The front wall of a small launcher column holds two steel canister sockets of 58 mm diameter, each with a 0.85 kg canister, and has to keep rain off the plugs behind it. In mm from the column's tilt pivot (y rearward, z up), its outer face lies at y -107; the sockets cross it at z 72, pointing 10° down, and at z 156, pointing 10° up; it joins a steel cradle at z 16 and the underside of a roof sheet at z 296, and side covers, 88 apart, are screwed to it with M4 at y -93 and z 40, 88, 218 and 276. Someone may push the column sideways with 250 N, and sixty are made a year.

The covers need something to screw to at both edges, so the wall becomes a shallow channel: 88 mm wide, with flanges 24 mm deep. It is laser cut from 2 mm S235 and folded twice, and it welds to cradle, roof and sockets.

Its height is 280 mm, from the cradle to the underside of the roof sheet.

A 58 mm socket tilted by 10° cuts a 2 mm wall in an oval about 59.3 mm high. The two openings are therefore 59.4 mm high and 58.4 mm wide, close enough for a tidy weld all round. They are shifted by 0.2 mm to follow the tilt through the sheet.

Beside each opening 14.8 mm of the front is left, and the flanges stiffen it there. With the covers screwed on, they close the column into a box against a sideways push.

Each flange has four 5.4 mm holes for M4 clinch nuts.

The part in CadQuery (millimetres):

```python
"""Column front."""

from math import radians, tan
import cadquery as cq

CRADLE_TOP = 16
COLUMN_W = 88
COLUMN_T = 2
COLUMN_FLANGE = 24
COLUMN_FRONT = -107
COLUMN_TOP = 298
COLUMN_SCREW_IN, FRONT_SCREWS = 14, [40, 88, 218, 276]
COLUMN_SCREWS = [(COLUMN_FRONT + COLUMN_SCREW_IN, z) for z in FRONT_SCREWS]
SOCKETS = [(72, -10), (156, 10)]  # height on the front wall, and angle to its normal
SOCKET_D = 58
CLINCH = {4: (5.4, 7.9, 2), 5: (6.4, 8.7, 2), 6: (8.7, 11, 4)}  # shank, body, height

t = COLUMN_T
height = COLUMN_TOP - t - CRADLE_TOP

# The sheet has inside radii of one thickness
inside = (
    cq.Workplane("XY", origin=(0, COLUMN_FRONT + t, CRADLE_TOP))
    .box(COLUMN_W - 2 * t, COLUMN_FLANGE - t, height, centered=(True, False, False))
    .edges("|Z and <Y")
    .fillet(t)
)
front = (
    cq.Workplane("XY", origin=(0, COLUMN_FRONT, CRADLE_TOP))
    .box(COLUMN_W, COLUMN_FLANGE, height, centered=(True, False, False))
    .edges("|Z and <Y")
    .fillet(2 * t)
    .cut(inside)
)

sockets = (
    cq.Workplane("XZ", origin=(0, COLUMN_FRONT, 0))
    .pushPoints([(0, z - t / 2 * tan(radians(angle))) for z, angle in SOCKETS])
    .slot2D(SOCKET_D + 1.4, SOCKET_D + 0.4, 90)
    .extrude(-t)
)
screws = (
    cq.Workplane("YZ")
    .pushPoints(COLUMN_SCREWS)
    .circle(CLINCH[4][0] / 2)
    .extrude(COLUMN_W, both=True)
)

result = front.cut(sockets).cut(screws)
```
